Background: a drone's satellite antenna has a compass inside and must stand clear of the canopy and of magnetic metal. A slim post carries it.

What the post has to do:
- Its foot is bonded into a socket 6.3 mm across and 20 mm deep, in a plastic pod.
- Its head carries the antenna: 80 mm across, 17 mm high, 48 g, with a flat base and a central M5 thread 12 mm deep. The base must seat firmly.
- The antenna's base is to be at least 50 mm above the canopy's roof, which is 8 mm higher than the pod's top.
- Landing load: three times the antenna's weight, in any direction.
- The propeller blades shake the aircraft at 98 Hz in hover and 138 Hz at full thrust.
- Salt spray.
- 60 needed a year.

Steel would disturb the compass, so the mast is aluminium: 7075-T6, turned from 8 mm bar and anodised.

It stands 64 mm out of the pod, which puts the antenna 56 mm above the roof. The foot is 6 mm across, to enter the socket, and has a small chamfer to start it in the adhesive. At 19.5 mm long it stops short of the socket's bottom, so that the step above it rests on the pod's top. At the head an M5 stud 10 mm long, with 8 mm of thread, stops short of the bottom of the antenna's 12 mm hole. The antenna therefore seats on the 8 mm shoulder. A relief 3.8 mm across and 2 mm long under the thread lets it screw right down.

Strength is ample: 1.4 N × 72 mm over 21 mm³ is 5 MPa at the top of the foot. Stiffness sets the thickness. With 37 N/mm and 49 g a 6 mm mast would ring at about 138 Hz, and the rocking of the wide antenna would take off some 10 Hz more. Between hover and full thrust the blades sweep from 98 to 138 Hz, so it would resonate in flight.

The mast is therefore 8 mm thick from the pod's top to its shoulder. Held rigidly at the pod's top, with 116 N/mm and 50 g, it rings at about 240 Hz, or some 220 Hz with the rocking. If the socket held the 6 mm foot only at its mouth and its end, the foot's bending would leave 62 N/mm and about 175 Hz, or some 165 Hz with the rocking, which is still above the blades' 138 Hz. The thicker shoulder also gives the antenna's base a seat 1.5 mm wide instead of 0.5 mm. The plastic pod's own give lowers the rate further, so the mast still needs a vibration test, on its pod and canopy.

The model, in CadQuery:

```python
"""Antenna mast."""

import cadquery as cq

LEAD_IN = 0.4
MAST_D = 8
MAST_L = 64
MAST_THREAD = 10
MAST_FOOT, MAST_FOOT_D = 19.5, 6  # the foot ends short of the socket's bottom, so that the step rests on the pod
MAST_RELIEF = (3.8, 2)


def turn(profile):
    """Revolves a profile of (radius, z) about Z."""
    return cq.Workplane("XZ").polyline(profile).close().revolve(360, (0, 0, 0), (0, 1, 0))


def mast_profile():
    r, foot, top = MAST_D / 2, MAST_FOOT_D / 2, MAST_L + MAST_THREAD
    return [(0, -MAST_FOOT), (foot - LEAD_IN, -MAST_FOOT), (foot, LEAD_IN - MAST_FOOT), (foot, 0), (r, 0), (r, MAST_L), (2.5, MAST_L), (2.5, top - 0.6), (1.9, top), (0, top)]  # M5


def make_antenna_mast():
    relief = (
        cq.Workplane("XY", origin=(0, 0, MAST_L))
        .circle(MAST_D / 2)
        .circle(MAST_RELIEF[0] / 2)
        .extrude(MAST_RELIEF[1])
    )
    return turn(mast_profile()).cut(relief)


result = make_antenna_mast()
```
